A 265 kg granite square stands upright on a moving table, steadied by a welded aluminium frame on each side. Each frame has two of these feet; forty are needed a year.

Measure across from the table's centreline. A 30 mm square tube, 500 mm long, is welded along the top of the foot, covering 170 to 200 mm. At 225 mm, halfway along, the table has an M10 thread for the rear frame and an 8 mm pin, 10.5 mm proud, for the front one. The same foot must suit both. The front frame is lowered by crane and hard to aim. On one foot a 12 mm plate is also welded beside the tube, starting 30 mm behind the fixing.

A runaway stop brings up to 2.4 kN lengthways and 2 kN of lift to one fixing. Nothing else stands within 100 mm outward.

One foot has to take a screw or find a pin, so a single hole serves both. It is 11 mm, a clearance hole for M10, and is countersunk to 20 mm from below. The funnel catches the 8 mm pin up to 6 mm off centre, which suits a frame hanging from a crane.

The foot is 6061 flat bar, so it welds to the frame: 80 mm wide, 500 mm long to match the tube, and 10 mm thick. Its inner edge lines up with the tube, leaving a 50 mm flange outside with the hole in its middle.

Lift bends this flange at the tube's face. There 2 kN on a 25 mm lever is 50 N m. If only 50 mm of the length carries it, the stress is 50,000 / 833 = 60 MPa, low enough for the softened metal beside a weld.

The hole is drilled after welding, so the spacing across each frame is right.

The model, in FreeCAD:

```python
"""Frame foot. The origin is the middle of its underside, 210 mm from the table's centreline; +X points outward."""

import FreeCAD as App
import Part
from FreeCAD import Vector

M10_CLEAR = 11  # ISO 273
BAR = 30
FRAME_W = 400
FRAME_L = 500
FRAME_FOOT_W = 80
FRAME_FOOT_T = 10
FRAME_PIN_X = 225
FRAME_PIN_FUNNEL = 20
FRAME_SPAN = FRAME_W - 2 * BAR


def countersunk(d, across, depth, at):
    """A through hole that goes up from its 90 degree countersink."""
    sink = Part.makeCone(across / 2, d / 2, (across - d) / 2, at)
    return [sink, Part.makeCylinder(d / 2, depth, at)]


FRAME_FOOT_HOLES = countersunk(M10_CLEAR, FRAME_PIN_FUNNEL, FRAME_FOOT_T, Vector(FRAME_PIN_X - (FRAME_SPAN + FRAME_FOOT_W) / 2, 0, 0))

part = Part.makeBox(FRAME_FOOT_W, FRAME_L, FRAME_FOOT_T, Vector(-FRAME_FOOT_W / 2, -FRAME_L / 2, 0))
for hole in FRAME_FOOT_HOLES:
    part = part.cut(hole)

result = part.removeSplitter()
Part.show(result)
```
